- One of a pair of links that keep a jack's saddle level: they run parallel to the lift arm, one on each side.
- Pins: 10 mm in diameter, 163 mm apart, one on the frame and one on the saddle bracket. The link swings 84° on them.
- Load: 11.8 kN in compression when the car rests on the saddle's front edge; somewhat less in tension when it rests on the rear edge.
- Room across: 10 mm between the saddle bracket's side and the frame, shared with whatever keeps the link on its pin.
- Room above: with the arm down, a 20 mm clip on the arm's own pin sits 22.2 mm above the line through the link's pins.
- Used in damp garages.
- 200,000 a year.

Buckling settles the thickness. As a pin-ended strut 163 mm long, a strip 21 mm wide and 5 mm thick holds π² × 210,000 × 219/163² = 17 kN against the 11.8 kN load. At 4 mm it would hold only 8.7 kN.

The width is 21 mm because the clip above leaves 22.2 − 10 = 12.2 mm over the centre line; half of 21 clears it by 1.7 mm. Beside each 10.2 mm hole there remain 10.8 × 5 = 54 mm² of steel. Even 11.8 kN of tension would stress that to only 219 MPa, so S355 will do.

The link is a flat blank with both holes pierced in the die, which fixes their 163 mm spacing. Its ends are cut to bevelled corners with 2 mm radii. Tumbling takes the burr off before painting. The holes' 0.2 mm of play lets the link swing freely.

The model, in CadQuery:

```python
"""Radius link."""

import cadquery as cq

ARM_L = 163
LINK_W = 21
LINK_T = 5
LINK_PIN = 10.2

LINK_EDGE = [
    (ARM_L + 4, -LINK_W / 2),
    (ARM_L + LINK_W / 2, -4),
    (ARM_L + LINK_W / 2, 4),
    (ARM_L + 4, LINK_W / 2),
    (-4, LINK_W / 2),
    (-LINK_W / 2, 4),
    (-LINK_W / 2, -4),
    (-4, -LINK_W / 2),
]
LINK_HOLES = [(x, 0) for x in (0, ARM_L)]

result = (
    cq.Workplane("XY")
    .polyline(LINK_EDGE)
    .close()
    .extrude(LINK_T)
    .edges("|Z")
    .fillet(2)
    .faces(">Z")
    .workplane(origin=(0, 0, LINK_T))
    .pushPoints(LINK_HOLES)
    .hole(LINK_PIN)
)
```
